Inside a rover's ball-shaped camera head, one piece must hold the camera and its tilt motor and nod with both. Origin: ball centre; x along the tilt axis, y backward, z up, mm. The space is a sphere of 29 radius.

- Motor: shaft on the axis, held by the shell at +x. Mounting face at x 9; can 24 diameter, 19 deep, centred at y 7; ears 0.8 thick with holes at z ±15.5; a lead cover 14.6 wide stands 3 out at the back.
- The other pivot is a 5.3 hole in the shell, from x −13.2 to −19.3.
- Camera board: 20 × 20, its back at y −11, holes at (x, z) = (7.5, 7.5) and (−7.5, −7.5).
- A fixed block in the shell, x −15 to −27, y 7.5 to 13, z ±3, must stop the tilt at 40° down and 50° up. A sensor on its face, at x −13.5, needs a 3 × 1 magnet opposite when level.

The motor gives 0.029 N m; motor and camera weigh 40 g. Five a year.

The motor goes behind the axis and the camera in front, so their weights largely balance. The piece that joins them has features facing several ways and carries only 40 g, which suits sintered PA12.

A cup 28 mm outside and 24.4 mm inside holds the motor, with a slot at the back for its lead cover. Two 6 mm columns behind the ears take small tapping screws. In front, a 20 × 20 mm pad carries the camera board on two more.

The motor's own shaft is one pivot. The other is a 5 mm stub on the cup's closed end, reaching x −19 in the shell's 5.3 mm hole.

Two 3 mm pegs stand on the same end, 10 mm from the axis. Block and peg touch when their centres are 3 + 1.5 = 4.5 mm apart, which is 26.7° at that radius. The pegs are therefore set 26.7° beyond each limit. A 1 mm deep pocket between them holds the magnet, 0.6 mm from the sensor when the camera is level.

The model, in CadQuery:

```python
"""Tilt cradle."""

import math
import cadquery as cq

SMALL_PILOT = 1.7
TILT_STEPPER = (24, 31, 7)
STEPPER_COVER = (14.6, 3)
TILT_RANGE = (-40, 50)
MODULE_SCREWS = [(7.5, 7.5), (-7.5, -7.5)]


def rods(d, start, end, points):
    """Cylinders along x, from start to end, at the (y, z) points"""
    return cq.Workplane("YZ", origin=(start, 0, 0)).pushPoints(points).circle(d / 2).extrude(end - start)


def block(xs, ys, zs):
    size = [b - a for a, b in (xs, ys, zs)]
    return cq.Workplane("XY").box(*size, centered=False).translate((xs[0], ys[0], zs[0]))


def polar(r, degrees):
    return r * math.cos(math.radians(degrees)), r * math.sin(math.radians(degrees))


TILT_BLOCK_HALF, TILT_PEG_D, TILT_PEG_R = 3, 3, 10  # two pegs on the cradle meet the block of the tilt's home switch
TILT_FACE, MODULE_FACE = 9, -11


def make_tilt_cradle():
    """Holds the camera module in front and the tilt stepper behind"""
    can, ears, off = TILT_STEPPER
    clear = math.degrees(math.asin((TILT_BLOCK_HALF + TILT_PEG_D / 2) / TILT_PEG_R))
    pegs = [polar(TILT_PEG_R, end + math.copysign(clear, end)) for end in TILT_RANGE]
    ear_points = [(off, s * ears / 2) for s in (1, -1)]
    cover = STEPPER_COVER[0] / 2 + 0.3

    return (
        rods(can + 4, -12.9, TILT_FACE - 0.8, [(off, 0)])
        .union(block((-10, TILT_FACE - 0.8), (MODULE_FACE, off), (-10, 10)))
        .union(block((-10, 10), (MODULE_FACE, -5.5), (-10, 10)))
        .union(rods(5, -12, -19, [(0, 0)]))
        .union(rods(TILT_PEG_D, -12, -17.5, pegs))
        .union(rods(6, -1, TILT_FACE - 0.8, ear_points))
        .cut(rods(can + 0.4, -10.3, TILT_FACE + 2, [(off, 0)]))
        .cut(block((-10.3, TILT_FACE), (off, can), (-cover, cover)))
        .cut(rods(3.1, -12.9, -11.9, [(10, 0)]))
        .cut(rods(SMALL_PILOT, TILT_FACE, 0, ear_points))
        .cut(
            cq.Workplane("XZ", origin=(0, MODULE_FACE, 0))
            .pushPoints(MODULE_SCREWS)
            .circle(SMALL_PILOT / 2)
            .extrude(-7)
        )
    )


result = make_tilt_cradle()
```
